This part takes about 150 W from a stage light's LED. Datum: the beam's axis, and the LED's seat at z = 0, with z pointing forward.

- LED base 56 × 40 mm, centred; M3 screws at (±17, ±17). Sensor screw M3 at (-33, 0).
- Mounting plate on the same face, with M3 screws at (±60, 0), (±28, 25.75) and (±28, -45.75).
- An 80 mm fan blows forward onto the part from behind, centred at y = -10. Its screws are on a 71.5 mm square.
- Brackets above and below leave y = -51 to 31 free.
- A round housing wall stands at radius 88 mm, 42 mm behind the seat.
- A power supply above, over the middle, needs some of the fan's air before it is heated.
- Hall air at 30 °C; 10,000 a year.

With a fan at its back, the part can be compact: 140 × 77.5 × 42 mm, extruded in 6063 and sawn to length. Air enters between the fins from behind and leaves at both ends.

Thirteen fins between two side walls make 14 channels, 34 mm deep. Their area is 14 × 2 × 34 × 140 = 0.13 m². The fins taper from 1.7 to 1.1 mm, so the section extrudes cleanly. An 8 mm base spreads the heat, and the LED's seat is faced flat.

The side walls are 6 mm thick and 71.5 mm apart, centre to centre. The fan's screws therefore tap straight into them, without a bracket.

For the supply, a notch 56 mm wide, 18 mm in from the upper side and 14 mm deep is milled into the fins' fan end. It turns fresh air upward before it reaches the hot base. The lower corners lie at radius 85 mm, inside the housing wall.

The model, in CadQuery:

```python
"""Heat sink. Here y = 0 is the middle of the sink, 10 mm below the beam's axis; x and z are as in the brief."""

import cadquery as cq

COB = (56, 40, 2)
COB_HOLES = (34, 34)
SINK_L, SINK_BASE, SINK_H, SINK_WALL, FINS, FIN_ROOT, FIN_TIP, SINK_SCREW_X, SINK_TAP = 140, 8, 42, 6, 13, 1.7, 1.1, 60, 6
SINK_Y, NOZZLE, NOZZLE_R = -10, (56, 18, 14), 9  # sink and fan lie low to leave the supply room; a notch in the upper fins turns a fifth of the fresh air onto its parts
FAN_HOLES = 71.5
FAN_TAP = 11.5
SENSOR_X = -33
SIDES = (1, -1)


def corners(x, y):
    return [(i * x, j * y) for i in SIDES for j in SIDES]


def grid(size):
    return corners(size[0] / 2, size[1] / 2)


SINK_SCREWS = [(s * SINK_SCREW_X, 0) for s in SIDES] + [(x, y + SINK_Y) for x, y in grid((COB[0], FAN_HOLES))]
SINK_TAPS = [(x, y - SINK_Y) for x, y in grid(COB_HOLES) + [(SENSOR_X, 0)] + SINK_SCREWS]  # M3 in the face


def sink_section():
    half = (FAN_HOLES - SINK_WALL) / 2
    pitch = (2 * half + FIN_ROOT) / (FINS + 1)
    root, tip = (pitch - FIN_ROOT) / 2, (pitch - FIN_TIP) / 2
    side = (FAN_HOLES + SINK_WALL) / 2
    points = [(-side, 0), (-side, -SINK_H)]
    for i in range(FINS + 1):
        y = (i - FINS / 2) * pitch
        points += [(y - tip, -SINK_H), (y - root, -SINK_BASE), (y + root, -SINK_BASE), (y + tip, -SINK_H)]
    return points + [(side, -SINK_H), (side, 0)]


part = (
    cq.Workplane("YZ")
    .polyline(sink_section())
    .close()
    .extrude(SINK_L / 2, both=True)
)
part = part.edges("|X").edges("<<Z[1]").fillet(1.2)
part = part.edges("|X").edges("<Z").fillet(0.5)

part = part.copyWorkplane(cq.Workplane("XY")).pushPoints(SINK_TAPS).hole(3, SINK_TAP)

fan_taps = (
    cq.Workplane("XY", origin=(0, 0, -SINK_H))
    .pushPoints(grid((FAN_HOLES, FAN_HOLES)))
    .circle(1.5)
    .extrude(FAN_TAP)
)

# the supply's nozzle
nozzle = (
    cq.Workplane("XY", origin=(0, (FAN_HOLES + SINK_WALL) / 2, -SINK_H))
    .rect(NOZZLE[0], 2 * NOZZLE[1])
    .extrude(NOZZLE[2])
    .edges("|Z")
    .fillet(NOZZLE_R)
)

result = part.cut(fan_taps).cut(nozzle)
```
